- Gathers the side light of a white LED and sends it forward through a flat lens.
- Datum: the front face of a centring ring on which this part stands; plus is forward.
- LED: light centre on the axis at −0.35 mm.
- Centring ring: 9 mm across, with a collar of 6.7 mm outside and 5.3 mm bore standing up to +0.5.
- Lens: 17 mm across, rear face at +6. The clear opening in front of it is 13 mm.
- Housing: 14.5 mm bore up to +1.9, 17.2 mm bore from there on.
- A soft seal presses lens, reflector and ring together with about 35 N.
- Warm, dry and enclosed.
- 100,000 a year.

Only the inner surface has to be bright, so this is an ABS moulding with a metal coat. A polished core forms the bowl in a straight pull.

The bowl is a parabola of 1.4 mm focal length with its focus on the LED's light centre. It starts from a 7.1 mm throat, which clears the collar by 0.2 mm a side, and opens to 13.2 mm at the lens, matching the 13 mm opening. It catches the light that leaves between about 46° and 72° from the axis. For a plain LED that is roughly two-fifths of the total.

The back follows the bowl at about 1 mm, so the wall cools evenly and stays inside the 14.5 mm bore. The 9 mm foot carries the clamp load at 35 N / 24 mm² = 1.5 MPa. A 17 mm rim, 1 mm thick, centres the front in the housing. A 0.4 mm flat on the rim keeps the gate's stub off the bore.

The part in FreeCAD (millimetres):

```python
"""Reflector."""

import FreeCAD as App
import Part
from FreeCAD import Vector
from math import sqrt

centring_d = 9
collar_h = 0.5
optic_d = 17
throat_d = 7.1
reflector_len, reflector_wall, focal = 6, 1, 1.4
gate_flat = 0.4  # keeps a gate's stub clear of the bore round it


def bowl_r(z):
    """The reflector's parabola, with its focus on the LED's die."""
    return sqrt((throat_d / 2) ** 2 + 4 * focal * (z - collar_h))


rim = reflector_len - reflector_wall
heights = [collar_h + (reflector_len - collar_h) * i / 4 for i in range(5)]
back_mid, back_top = [
    Vector(bowl_r(z) + reflector_wall + 0.1, 0, z) for z in (rim / 2, rim)
]

bowl_points = [Vector(bowl_r(z), 0, z) for z in heights]
bowl = Part.BSplineCurve()
bowl.interpolate(bowl_points)

throat = Vector(throat_d / 2, 0, 0)
centring = Vector(centring_d / 2, 0, 0)
front = Part.makePolygon([
    bowl_points[-1],
    Vector(optic_d / 2, 0, reflector_len),
    Vector(optic_d / 2, 0, rim),
    back_top,
])

profile = Part.Wire(
    [Part.makeLine(throat, bowl_points[0]), bowl.toShape()]
    + front.Edges
    + [
        Part.Arc(back_top, back_mid, centring).toShape(),
        Part.makeLine(centring, throat),
    ]
)
reflector = Part.Face(profile).revolve(Vector(0, 0, 0), Vector(0, 0, 1), 360)

gate = Part.makeBox(
    2 * gate_flat,
    optic_d,
    4 * reflector_len,
    Vector(optic_d / 2 - gate_flat, -optic_d / 2, -2 * reflector_len),
)

result = reflector.cut(gate)
Part.show(result)
```
